Wheels on a robot's right side need a cover that hides the drive and keeps the front of the tyre from throwing soil and catching plants. Two per robot make 80 a year. From the point where the steering axis crosses the axle, the tyre is 260 mm in diameter and 82 wide. A mounting plate 84 wide has its outer face 52 mm outward, with 3.9 x 16 mm tapping screws coming through from the tyre's side at 28 to either side and 75 up. The plate turns inward over the tyre, its top at 144 high, and carries a 48 mm pivot flange up to 156. A motor lid of 52 mm diameter reaches 72 mm outward. The whole leg steers under a body whose screw heads hang down to 161. The cover goes on from outside after the pivot is fitted. It meets clods, wet soil and stems.

The cover has to pass over the plate from outside, so its top has a slot 60 mm wide, open toward the inner side, that slides round the pivot's flange. The top ends at 158.5 mm, about 2 mm under the body's screw heads, so the leg steers freely.

It is sintered in PA12 with a 2.5 mm wall. Shell, guard and bosses come out as one piece, and a mould for this shape wouldn't pay at 80 a year.

The outer face is flat at 75 mm and 110 mm wide, with a round lower end about the axle. Inside, only 0.5 mm is left to the motor lid, so that face must not warp inward. Two ribs 70 mm tall stand on the mounting plate and hold it off there. Each carries a 10 mm boss with a 15 mm deep pilot for the screw. The ribs end 14 mm above the lid, so over the lid only the shell's own walls keep the face flat: measure that gap on the first covers.

The guard is a turned section swept round the front of the tyre. Its inside lies about 13 mm off the tread, which lets mud through.

The model, in build123d:

```python
"""Right leg cover, drawn on the steering axis: x points to the robot's tail, y outward, and z up from the ground, so the axle lies at z = 130.
The carrier is the mounting plate."""

import math
from functools import cache
from build123d import *

TYRE_R = 130
SKIN = 2.5
PILOT = 3.2
HOOP_W = 110
LEG_FACE, LEG_BACK, LEG_TOP, LEG_SHOULDER, CROWN_LOW, CROWN_IN = 75, 44, 288.5, 256, 264, -43
SHOULDER_CONE, SHOULDER_RUN = 200, 28
GUARD_OUT = [(40, 71), (92, 69), (127, 51), (146, 8), (145, -20), (137, -40)]  # radius, y
GUARD_IN = [(40, 68.5), (91.3, 66.6), (125.2, 49.2), (143.5, 7.5), (142.5, -19.5), (134.4, -40)]
GUARD_SIDE = [(-20, 77), (-20, 186), (-160, 220), (-160, 135), (-130, 80, 30)]
COVER_SCREWS = [(-28, 205), (28, 205)]
CARRIER_T = 5
CARRIER_Y = 47
LOW = (Align.CENTER, Align.CENTER, Align.MIN)
CUT, KEEP = Mode.SUBTRACT, Mode.INTERSECT


def block(x, y, z, mode=Mode.ADD):
    """A box between pairs of coordinates."""
    with Locations((sum(x) / 2, sum(y) / 2, sum(z) / 2)):
        Box(*(abs(b - a) for a, b in (x, y, z)), mode=mode)


def rod(d, start, end, mode=Mode.ADD):
    """A cylinder from point to point."""
    way = Vector(end) - Vector(start)
    with Locations(Plane(start, z_dir=way)):
        Cylinder(d / 2, way.length, align=LOW, mode=mode)


def outline(corners, plane=Plane.XY):
    """The face inside corners (u, v) or (u, v, radius)."""
    spots, bends = [Vector(c[0], c[1]) for c in corners], []
    for k, (corner, here) in enumerate(zip(corners, spots)):
        a, b = (spots[k - 1] - here).normalized(), (spots[(k + 1) % len(spots)] - here).normalized()
        r, half = corner[2] if len(corner) > 2 else 0, math.acos(max(-1, a.dot(b))) / 2
        run = r / math.tan(half)
        bends.append((here + a * run, here + (a + b).normalized() * (r / math.sin(half) - r), here + b * run) if r else (here,))
    edges = []
    for bend, after in zip(bends, bends[1:] + bends[:1]):
        edges += [Edge.make_three_point_arc(*bend)] if len(bend) > 1 else []
        edges += [Edge.make_line(bend[-1], after[0])] if (bend[-1] - after[0]).length > 1e-6 else []
    return plane * Face(Wire(edges))


def level(z):
    return Plane.XY.offset(z)


def leg_body(by):
    x, face, top = HOOP_W / 2 - by, LEG_FACE - by, LEG_TOP - by
    cone, slant = SHOULDER_CONE - 1.3 * by, SHOULDER_RUN / (LEG_TOP - LEG_SHOULDER)
    with BuildPart() as body:
        extrude(outline([(-x, TYRE_R - x, x), (x, TYRE_R - x, x), (x, top), (-x, top)], Plane.XZ.offset(-face)), face - LEG_BACK + by, dir=(0, -1, 0))
        fillet([e for e in body.faces().sort_by(Axis.Y)[-1].edges() if e.center().Z < top - 1], 5 - by)
        block((-x, x), (CROWN_IN - by, LEG_BACK + 1), (CROWN_LOW - by, top))
        with Locations((0, LEG_FACE - SHOULDER_CONE, LEG_SHOULDER - 200)):
            Cone(cone + 200 * slant, cone - 40 * slant, 240, align=LOW, mode=KEEP)
    return body.part


@cache
def leg_cover():
    curves = [Edge.make_spline([Vector(-r, y, TYRE_R) for r, y in line]) for line in (GUARD_OUT, GUARD_IN)]
    section = Face(Wire([*curves, *(Edge.make_line(curves[0] @ t, curves[1] @ t) for t in (0, 1))]))
    axle = Axis((0, 0, TYRE_R), (0, 1, 0))
    with BuildPart() as cover:
        revolve(section.rotate(axle, -80), axle, 160)
        extrude(outline(GUARD_SIDE, Plane.XZ), 100, both=True, mode=KEEP)
        add(leg_body(0))
        add(leg_body(SKIN), mode=CUT)
        extrude(outline([(-30, CROWN_IN - 1), (30, CROWN_IN - 1), (30, 26, 26), (-30, 26, 26)], level(LEG_TOP)), -4, mode=CUT)
        for x, z in COVER_SCREWS:  # ribs that lie on the carrier
            block((x - 2, x + 2), (CARRIER_Y + CARRIER_T, LEG_FACE - 1), (z - 35, z + 35))
            rod(10, (x, CARRIER_Y + CARRIER_T, z), (x, LEG_FACE - 1, z))
            rod(PILOT, (x, CARRIER_Y + CARRIER_T, z), (x, LEG_FACE - 8, z), CUT)
    return cover.part


result = leg_cover()
```
